A phone stand's sliding arm is clamped to the back of a round body by an M4 screw. This part lies between the two, guides the arm and frames the charging port. Heights are from the screw's axis.

- Body: a flat bed that leans 2° forward, 19.8 mm wide down to −61 and 20.2 across round the screw, with shoulders 19.3 wide from −6.3 to 8.7. It has level 2.6 mm holes at (0, −42), (0, −23) and (±6.7, −1.5).
- Arm: front face parallel to the bed, 6.1 mm from it, with a channel 17.6 wide and 1 deep with 5° flanks. Its slot is 9 wide and 63 long. The clamping knob's face is 3 mm behind the arm's front.
- The arm slides 54 mm between stops, upright to half a degree, under a twist of 0.2 N·m.
- USB-C socket, 8.9 x 3.2, at −54.6, on a board 1 mm thick whose tongue, 11 wide, ends 1.2 mm short of the socket's mouth; 3 mm lamp at −49.8.
- Seen from behind; 100,000 a year.

Guide, stop and trim can be one ABS moulding, drawn straight backward off its flat back.

The guide fills the arm's channel with 0.1 mm of play over 12 mm of straight flank, which allows 0.1/12, or half a degree. The 0.2 N·m twist puts about 17 N on each end of it. A key 8.9 mm long stands in the slot and meets its ends, giving the 54 mm of travel. It stops 0.6 mm short of the knob, which leaves room for the gate on its end.

Four six-sided pegs, 2.55 mm across flats, crush at their corners in the round holes, so no glue is needed. The clamping screw holds the strip as well.

The back is cored to a wall of about 1.6 mm behind the trim and 2.5 mm behind the middle of the guide. At the guide's ends up to 4 mm is left. The arm hides any sink there, but sink in the flanks adds to the play: 0.02 mm on each makes it 0.14/12, or 0.7 degrees. The first mouldings must therefore be measured across the flanks' ends, and the mould cut wider there if they are narrow. Thirteen fine upright ribs cover the outside, with a 9.4 x 3.6 mm opening for the socket and a 1.3 mm pinhole for the lamp.

CAD program (CadQuery, mm):

```python
"""Rear strip, drawn in its place on the stand: z = 0 is the table, the screw's axis meets the arm's front face at z = 83, and y points forward from the body's axis."""

from math import cos, radians, tan
import cadquery as cq

DRAFT = 1.0
FINE = 0.6
GATE_ROOM = 0.6  # left free over a gate, whose vestige stands up to 0.5 proud
SEAM_Z = 22
BODY_R = 28.1
WAIST_R = 27.4
WAIST_Z = 50
CROWN_R = 22.8
CROWN_Z = 98
STRIP_W, STRIP_RIBS, RIB_PITCH, RIB_W, RIB_H = 19.6, 13, 1.5, 0.9, 0.3
PORT_Z, PINHOLE_Z, PINHOLE_D = 28.4, 33.2, 1.3
USB_W = 8.9
USB_H = 3.2
NOTCH_W = 16.6
NOTCH_Z = 35.6
STRIP_PEGS = [(0, 41), (0, 60), (-6.7, 81.5), (6.7, 81.5)]
STRIP_PEG_AF = 2.55
PORT_T, PORT_BACK, TONGUE_W, TONGUE_Y = 1.0, -20, 11, -26.48
PORT_BOARD_Z = PORT_Z - USB_H / 2 - PORT_T
LED_D = 3
LED_TIP = -26.5
KNOB_Y, KNOB_Z, ARM_LEAN = -28.4, 83, 2
ARM_T = 6
SLOT_W = 9
SLOT_CORNER = 3.5
RECESS_DEPTH = 3
GUIDE_W, GUIDE_PLAY, GUIDE_ENDS, GUIDE_DEPTH, GUIDE_DRAFT = 17.6, 0.1, (-5.4, 7.8), 1, 5
KEY_DEPTH = ARM_T - RECESS_DEPTH - GATE_ROOM
SEAT_R, SEAT_Y, STRIP_BACK = 10, 1.5, 6.1
KNOB_SCREW_D = 4
FRONT, BACK, RIGHT, LEFT = (0, 1, 0), (0, -1, 0), (1, 0, 0), (-1, 0, 0)


def facing(at, way):
    """The workplane through a point that looks to the front or the back, with its y axis up."""
    return cq.Workplane(cq.Plane(at, LEFT if way == FRONT else RIGHT, way))


def arm_plane(y):
    """A workplane parallel to the arm's front face, looking back."""
    return (
        cq.Workplane("XZ", origin=(0, KNOB_Y, KNOB_Z))
        .transformed(rotate=(-ARM_LEAN, 0, 0))
        .workplane(offset=-y)
    )


def oblong(w, h, corner):
    return cq.Sketch().rect(w, h).vertices().fillet(corner)


def peg(at, way, d, length, angle=FINE):
    """A round boss, or a hole if it is cut."""
    return cq.Workplane(obj=cq.Solid.makeCone(d / 2, d / 2 - length * tan(radians(angle)), length, cq.Vector(*at), cq.Vector(*way)))


def skin(inset=0):
    """The body's outer shape above the seam, or the same made smaller."""
    return (
        cq.Workplane("XZ")
        .moveTo(BODY_R - inset, SEAM_Z)
        .lineTo(WAIST_R - inset, WAIST_Z)
        .tangentArcPoint((CROWN_R - inset, CROWN_Z), relative=False)
        .lineTo(0, CROWN_Z)
        .lineTo(0, SEAM_Z)
        .close()
        .revolve(360, (0, 0, 0), (0, 1, 0))
    )


def strip_seat(grown=0):
    """The arm's seat on the strip: round, with shoulders behind the arm that carry the guide's corners."""
    shoulders = oblong(GUIDE_W + 1.5 + 2 * grown, GUIDE_ENDS[1] - GUIDE_ENDS[0] + 1.6 + 2 * grown, 1.2 + grown)
    return peg((0, -21, KNOB_Z), BACK, 2 * (SEAT_R + grown), 9, DRAFT).union(
        facing((0, -21, KNOB_Z + sum(GUIDE_ENDS) / 2), BACK).placeSketch(shoulders).extrude(9, taper=DRAFT)
    )


def strip_pockets():
    """The coring of the strip's back."""
    pocket = facing((0, -15, 0), BACK)
    for z0, z1 in ((SEAM_Z - 1, NOTCH_Z + 2), (NOTCH_Z + 3.2, 52), (53.2, KNOB_Z - SEAT_R - 1.5)):
        pocket = pocket.moveTo(0, (z0 + z1) / 2).rect(NOTCH_W - 0.2, z1 - z0)
    pocket = pocket.extrude(20).intersect(skin(1.6))

    half = [(TONGUE_W / 2 + 0.15, PORT_BACK - 0.75), (TONGUE_W / 2 + 0.15, TONGUE_Y + 0.55), (TONGUE_W / 2 - 0.55, TONGUE_Y - 0.15)]
    tongue = (
        cq.Workplane("XY", origin=(0, 0, PORT_BOARD_Z - 0.25))
        .polyline([(-x, y) for x, y in half] + half[::-1])
        .close()
        .extrude(PORT_T + 0.5)
    )
    return (
        pocket
        .union(peg((0, -21, KNOB_Z), BACK, 2 * SEAT_R - 3.8, 4.5, DRAFT))
        .union(facing((0, -21, KNOB_Z + 2), BACK).placeSketch(oblong(GUIDE_W - 3.6, 8.4, 3)).extrude(5.8, taper=DRAFT))
        .cut(peg((0, -27, KNOB_Z), FRONT, 8.6, 7, DRAFT))
        .union(tongue)
        .union(peg((0, LED_TIP + 0.5, PINHOLE_Z), BACK, LED_D + 1.2, 1.1, 50))  # the lamp's dome nests behind the pinhole
    )


behind = (0, -15, (KNOB_Z + SEAM_Z) / 2)
ribs = (
    facing(behind, BACK)
    .rarray(RIB_PITCH, 1, STRIP_RIBS, 1)
    .rect(RIB_W, KNOB_Z - SEAM_Z)
    .extrude(20)
    .intersect(skin(-RIB_H / 2))
)

seat = strip_seat(0.02).intersect(arm_plane(SEAT_Y).rect(100, 200).extrude(-30))
flare = 2 * SEAT_Y * tan(radians(GUIDE_DRAFT))
guide = (
    arm_plane(SEAT_Y)
    .center(0, sum(GUIDE_ENDS) / 2)
    .placeSketch(oblong(GUIDE_W - GUIDE_PLAY + flare, GUIDE_ENDS[1] - GUIDE_ENDS[0] + flare, 0.6))
    .extrude(GUIDE_DEPTH + SEAT_Y, taper=GUIDE_DRAFT)
)  # keeps the arm upright between its rails to half a degree
key = (
    arm_plane(-GUIDE_DEPTH)
    .placeSketch(oblong(SLOT_W - 0.25, SLOT_W - 0.1, SLOT_CORNER))
    .extrude(KEY_DEPTH - GUIDE_DEPTH, taper=3)
)  # the key that meets the slot's ends; the gate lies on it, under the knob
seat = seat.union(guide).union(key)

strip = (
    facing(behind, BACK)
    .rect(STRIP_W, KNOB_Z - SEAM_Z)
    .extrude(20)
    .intersect(skin(RIB_H / 2))
    .union(ribs)
    .union(seat)
    .intersect(arm_plane(STRIP_BACK).rect(100, 200).extrude(30))
    .cut(strip_pockets())
)
for x, z in STRIP_PEGS:  # their corners crush in the shell's holes; the knob's screw clamps the strip as well
    strip = strip.union(
        facing((x, -26.8 if x else -26.3, z), FRONT)
        .polygon(6, STRIP_PEG_AF / cos(radians(30)))
        .extrude(6.2 if x else 5, taper=FINE)
    )
strip = (
    strip
    .cut(peg((0, -33, KNOB_Z), FRONT, KNOB_SCREW_D + 0.8, 12))
    .cut(facing((0, -30, PORT_Z), FRONT).slot2D(USB_W + 0.5, USB_H + 0.4).extrude(5, taper=DRAFT))
    .cut(facing((0, -30, PINHOLE_Z), FRONT).circle(PINHOLE_D / 2).extrude(5))
)

result = strip
```
